A 19 mm wide camera sits in the nose of a quadcopter between two of these side pieces and must tilt from level to at least 35° up, set by hand. The camera has M2 threads in each side, one at the pivot and one 5.5 mm below it; other cameras may have the second thread above. The pivot lies 17.5 mm above the floor plate. A top plate rests on standoffs 35 mm high. Both plates are 3 ±0.2 mm thick and have slots 2.4 mm wide: in the floor from 2.1 mm behind the pivot to 3.1 ahead, in the top from 5.6 to 0.9 behind. Another plate closes the floor's slots from below. A standoff begins 6 mm behind the pivot. When the craft is lifted by the nose, one side may carry 35 N upright. It works outdoors; 6,000 a year.

Phenolic laminate, 2 mm thick, enters a 2.4 mm slot even when the sheet runs 0.2 mm over. As a strut 35 mm tall and 10 mm wide it buckles near 380 N, ten times its load. It is routed flat, and the same piece serves both sides.

The lower screw runs in an arc of 5.5 mm radius about the pivot hole. The arc's ends are the stops at 0° and 40°, and tightening the screws holds any angle between. A second arc, 2.2 mm wide and of the same radius, serves cameras with the second thread 5.5 mm above the pivot. Its middle line runs from straight above the pivot to 35° behind, so these cameras too tilt from level to 35°. A straight oblique slot would cross the screw's path and hold such a camera near 11°, where it reaches neither. The second arc leaves 1.2 mm of laminate at the back edge.

The tabs are 0.2 mm shorter than their slots. The foot tab is 2.6 mm deep, so it stays clear of the plate below in the thinnest floor. The shoulders stand 35.05 mm high, 0.05 mm over the standoffs, so the top plate clamps the cheek when it is screwed down. Small round reliefs at the tabs' roots let the shoulders seat flat.

The part in build123d (millimetres):

```python
"""Camera cheek. x forward from the camera's pivot, y up from the top of the floor plate."""

from build123d import *

M2_HOLE = 2.2
LOWER_T = 3
STANDOFF_H = 35
TOP_T = 3
CHEEK_T = 2
SHEET_TOLERANCE = 0.2  # each way, on the thickness of laminate as it is sold
CAMERA_HEIGHT = 17.5
CAMERA_TILT_MAX = 40
UPPER_TILT_MAX = 35  # for cameras with the second thread above; leaves 1.2 at the back edge
GUIDE_R = 5.5  # a second screw below or above the pivot runs in an arc and ends the tilt
TOP_TAB, FOOT_TAB = (-5.5, -1), (-2, 3)  # from the camera's pivot
CHEEK_NIP = 0.05
FOOT_TAB_H = LOWER_T - 2 * SHEET_TOLERANCE  # stays clear of the plate below the floor
RELIEF_R = 0.9


def outline(corners):
    """A flat face through corners (x, y, radius), anticlockwise."""
    with BuildSketch(mode=Mode.PRIVATE) as sketch:
        with BuildLine():
            FilletPolyline([c[:2] for c in corners], radius=[c[2] for c in corners], close=True)
        make_face()
    return sketch.sketch


back, shoulder = TOP_TAB[0], STANDOFF_H + CHEEK_NIP
with BuildPart() as cheek:
    with BuildSketch():
        add(outline([(back, 0, 0), (FOOT_TAB[0], 0, 0), (FOOT_TAB[0], -FOOT_TAB_H, 0.6), (FOOT_TAB[1], -FOOT_TAB_H, 0.6), (FOOT_TAB[1], 0, 0), (7.5, 0, 1), (14, CAMERA_HEIGHT, 6),
                     (4.5, shoulder, 1), (TOP_TAB[1], shoulder, 0), (TOP_TAB[1], STANDOFF_H + TOP_T, 0.5), (back, STANDOFF_H + TOP_T, 0.5)]))
        with Locations((FOOT_TAB[0] - 0.5, -0.5), (FOOT_TAB[1] + 0.5, -0.5), (TOP_TAB[1] + 0.5, shoulder + 0.5)):
            Circle(RELIEF_R, mode=Mode.SUBTRACT)  # reliefs at the tabs' roots
        with BuildLine(mode=Mode.PRIVATE):
            guide = CenterArc((0, CAMERA_HEIGHT), GUIDE_R, -89, CAMERA_TILT_MAX - 2)
        SlotArc(guide, M2_HOLE, mode=Mode.SUBTRACT)
        with BuildLine(mode=Mode.PRIVATE):
            upper_guide = CenterArc((0, CAMERA_HEIGHT), GUIDE_R, 90, UPPER_TILT_MAX)
        SlotArc(upper_guide, M2_HOLE, mode=Mode.SUBTRACT)  # for cameras with the second thread above
    extrude(amount=CHEEK_T)
    with Locations((0, CAMERA_HEIGHT, CHEEK_T)):
        Hole(M2_HOLE / 2)

result = cheek.part
```
